- Links the pan motor of a drone's camera gimbal to its roll motor. Datum: the pan motor's mounting face on its axis; y rearward, z up.
- Above: a turning flange, 29.5 mm across, its underside at z = -12.5, with three M2.5 threads on a 23 mm circle. The fixed part above ends at z = -6.
- Below: the roll motor's 48 mm housing sits at (0, 47.1, -61.9), its axis rising 35 degrees to the rear. It has a 30 mm pilot and four M2 screws at 22 mm radius, two a side, 30 degrees above and below the middle.
- The yoke swings 6.5 mm in front of that seat.
- Six 1 mm wires with finished plugs run from the flange's 13.5 mm bore to a groove, 4.2 mm wide, along the top of the roll housing.
- A fixed 3 mm pin at (0, 19), which reaches down to z = -10.5, must stop the arm near 170 degrees each way.
- It carries 1.1 kg at up to 3 g, centred near the pan axis.
- 600 a year.

Two accurate seats at 55 degrees to each other, 600 times a year, suit milling from solid 6061, which needs no casting tool.

A 48 mm hub hides the flange and starts at z = -6.5, 0.5 mm below the fixed part. From it a riser 24 mm wide drops straight down to a ring 6 mm thick, which has the roll motor's pilot bore and threads. Nothing passes the ring's front face, so the yoke stays free by 0.5 mm.

The load is 1.1 kg × 3 g = 32 N. About 29 mm beside the pan axis, it bends the riser with 0.9 N·m. Even with its wire channel, 16 mm wide and 9 mm deep, the riser sees about 4 MPa.

All wire ways are open slots, so the plugs need not pass through holes; a thin cover can be screwed over the riser's channel. A 3 mm pin seat at 19 mm radius lets two pins meet at 171 degrees. Curved pockets lighten the hub.

The part in CadQuery (millimetres):

```python
"""Pan arm. About the pan module's face. It drops straight down to a ring that stands square to the sloping roll axis."""

from math import cos, radians, sin, sqrt, tan
import cadquery as cq

LEAD_IN = 0.3
CLEAR = {1.6: 1.7, 2: 2.2, 2.5: 2.7, 3: 3.4}  # clearance drills
PIN_PRESS = 0.02  # a dowel's hole is reamed so much under its size
BOOM_Z = 259
FORK_H = 42
PLATE_T = 1.5
FLOOR_Z = BOOM_Z - FORK_H / 2
ISO_T = 2
ISO_DROP = 17
ISO_Z = FLOOR_Z - PLATE_T
MOUNT_Z = ISO_Z - ISO_DROP - ISO_T
MOUNT = (56, 52, 12)
SHOE_T = 4.5
SHOE_GAP = 0.5
TILT_Z = 63
ROLL_SLOPE = 35
ROLL_FACE = 79.5
CROSS_Y = -18  # the camera hangs so far ahead of the pan axis that it balances the roll motor
DRUM_D = 48
DRUM_L = 30
PAN_Z = MOUNT_Z - MOUNT[2] - SHOE_GAP - SHOE_T - DRUM_L
PILOT_D = 30
SPINDLE_BORE = 13.5
FLANGE_D = 29.5
FLANGE_Z = -12.5
FLANGE_CIRCLE = 23
RING_T, HUB_RIM, HUB_BACK, HUB_SINK = 6, -6.5, -18.5, -15
HUB_POCKET_R, HUB_POCKET_W, HUB_POCKET_SPAN, HUB_POCKET_FLOOR = 19.2, 6.2, 110, -17  # lighten the hubs of pan arm and yoke
TIE_R = 22
WIRE_SLOT = 4.2
PAN_STOP_R = 19
PAN_STOP_PIN = 3
WIRE_FLOOR = -16.5
RING_SLOT = (19, 33)
RING_SLOT_DEPTH = 3.5
ARM_W = 24
ARM_FOOT = 24.6
RISER = (23, 35)
RISER_CHANNEL = (16, 25, 9)
ARM_COVER_Z = -22.5
COVER_THREAD = 5


def polar(r, angle):
    return r * cos(radians(angle)), r * sin(radians(angle))


def circle_of(d, count, first=0):
    return [polar(d / 2, first + i * 360 / count) for i in range(count)]


def level(z):
    return cq.Workplane("XY", origin=(0, 0, z))


def eye(work, width, reach, blend=3.2):
    """A gimbal drum's outline, blended into a bar that runs along y."""
    r = DRUM_D / 2
    x = width / 2 + blend
    y = sqrt((r + blend) ** 2 - x**2)
    drum_x, drum_y = x * r / (r + blend), y * r / (r + blend)
    return (
        work.moveTo(-width / 2, reach)
        .lineTo(width / 2, reach)
        .lineTo(width / 2, y)
        .tangentArcPoint((drum_x, drum_y), relative=False)
        .threePointArc((0, -r), (-drum_x, drum_y))
        .tangentArcPoint((-width / 2, y), relative=False)
        .close()
    )


TIES = [polar(TIE_R, angle) for angle in (30, 150, 210, 330)]
FLANGE_SCREWS = circle_of(FLANGE_CIRCLE, 3, 270)


def hub_hollow():
    """The hollow that hides a module's flange, with its pilot and a well for the wires."""
    return (
        cq.Workplane("XZ")
        .polyline([
            (0, HUB_RIM),
            ((DRUM_D - 3) / 2, HUB_RIM),
            ((DRUM_D - 3) / 2, FLANGE_Z + 1),
            (FLANGE_D / 2 + LEAD_IN, FLANGE_Z + 1),
            (FLANGE_D / 2, FLANGE_Z + 1 - LEAD_IN),
            (FLANGE_D / 2, FLANGE_Z),
            (SPINDLE_BORE / 2, FLANGE_Z),
            (SPINDLE_BORE / 2, WIRE_FLOOR),
            (0, WIRE_FLOOR),
        ])
        .close()
        .revolve(360, (0, 0, 0), (0, 1, 0))
    )


def hub_pocket(side):
    inner, outer = HUB_POCKET_R - HUB_POCKET_W / 2, HUB_POCKET_R + HUB_POCKET_W / 2
    start, end = side - HUB_POCKET_SPAN / 2, side + HUB_POCKET_SPAN / 2
    return (
        level(HUB_POCKET_FLOOR)
        .moveTo(*polar(outer, start))
        .threePointArc(polar(outer, side), polar(outer, end))
        .tangentArcPoint(polar(inner, end), relative=False)
        .threePointArc(polar(inner, side), polar(inner, start))
        .tangentArcPoint(polar(outer, start), relative=False)
        .close()
        .extrude(HUB_RIM - HUB_POCKET_FLOOR)
    )


slope_y, slope_z = polar(1, ROLL_SLOPE)
ARM_SEAT = cq.Plane(
    origin=(0, CROSS_Y + ROLL_FACE * slope_y, TILT_Z - PAN_Z + ROLL_FACE * slope_z),
    xDir=(-1, 0, 0),
    normal=(0, slope_y, slope_z),
)
ARM_BACK = cq.Plane(origin=(0, RISER[1], ARM_COVER_Z), xDir=(-1, 0, 0), normal=(0, 1, 0))
ARM_SCREWS = [(x, 0) for x in (2 - ARM_W / 2, ARM_W / 2 - 2)]
ARM_SLOT = RISER[1] + WIRE_SLOT

front, rear = RISER
_, y, z = ARM_SEAT.toWorldCoords((0, ARM_FOOT, -RING_T)).toTuple()
slope = tan(radians(ROLL_SLOPE))

hub = eye(level(HUB_RIM), ARM_W, 25).extrude(HUB_BACK - HUB_RIM)
ring = eye(cq.Workplane(ARM_SEAT), ARM_W, 30).extrude(-RING_T)
riser = (
    cq.Workplane("YZ")
    .moveTo(y, z)
    .lineTo(rear, z + (rear - y) * slope)
    .lineTo(rear, HUB_RIM)
    .lineTo(15, HUB_RIM)
    .lineTo(15, HUB_BACK)
    .lineTo(front - 5.5, HUB_BACK)
    .tangentArcPoint((front, HUB_BACK - 5.5), relative=False)
    .lineTo(front, z + (y - front) / slope)
    .close()
    .extrude(ARM_W / 2, both=True)
)
arm = hub.union(ring).union(riser)

# the hub: hollow, three sunk screws, pockets, wire slot and stop pin
arm = (
    arm.cut(hub_hollow())
    .copyWorkplane(level(HUB_RIM))
    .pushPoints(FLANGE_SCREWS)
    .hole(CLEAR[2.5], HUB_RIM - HUB_BACK)
    .copyWorkplane(level(HUB_SINK))
    .pushPoints(FLANGE_SCREWS)
    .hole(5, HUB_SINK - HUB_BACK)
    .cut(hub_pocket(0))
    .cut(hub_pocket(180))
    .copyWorkplane(level(WIRE_FLOOR))
    .pushPoints([(0, ARM_SLOT / 2)])
    .slot2D(ARM_SLOT, WIRE_SLOT, 90)
    .cutBlind(-WIRE_FLOOR)
    .copyWorkplane(level(FLANGE_Z + 1))
    .pushPoints([(0, -PAN_STOP_R)])
    .cskHole(PAN_STOP_PIN - PIN_PRESS, PAN_STOP_PIN - PIN_PRESS + 2 * LEAD_IN, 90, FLANGE_Z + 1 - HUB_BACK)
)

# the seat of the roll module's housing: a pilot bore, four threads and a wire slot
arm = (
    arm.copyWorkplane(cq.Workplane(ARM_SEAT))
    .pushPoints([(0, 0)])
    .cskHole(PILOT_D, PILOT_D + 2 * LEAD_IN, 90, RING_T)
    .copyWorkplane(cq.Workplane(ARM_SEAT))
    .pushPoints(TIES)
    .hole(2, RING_T)
    .copyWorkplane(cq.Workplane(ARM_SEAT).workplane(offset=-RING_SLOT_DEPTH))
    .pushPoints([(0, sum(RING_SLOT) / 2)])
    .slot2D(RING_SLOT[1] - RING_SLOT[0], WIRE_SLOT, 90)
    .cutBlind(DRUM_D / 2)
)

# the riser's wire channel and the threads for its cover
channel = cq.Sketch().rect(*RISER_CHANNEL[:2]).vertices().fillet(3.2)
arm = (
    arm.copyWorkplane(cq.Workplane(ARM_BACK))
    .placeSketch(channel)
    .cutBlind(-RISER_CHANNEL[2])
    .copyWorkplane(cq.Workplane(ARM_BACK))
    .pushPoints(ARM_SCREWS)
    .hole(2, COVER_THREAD)
)

result = arm
```
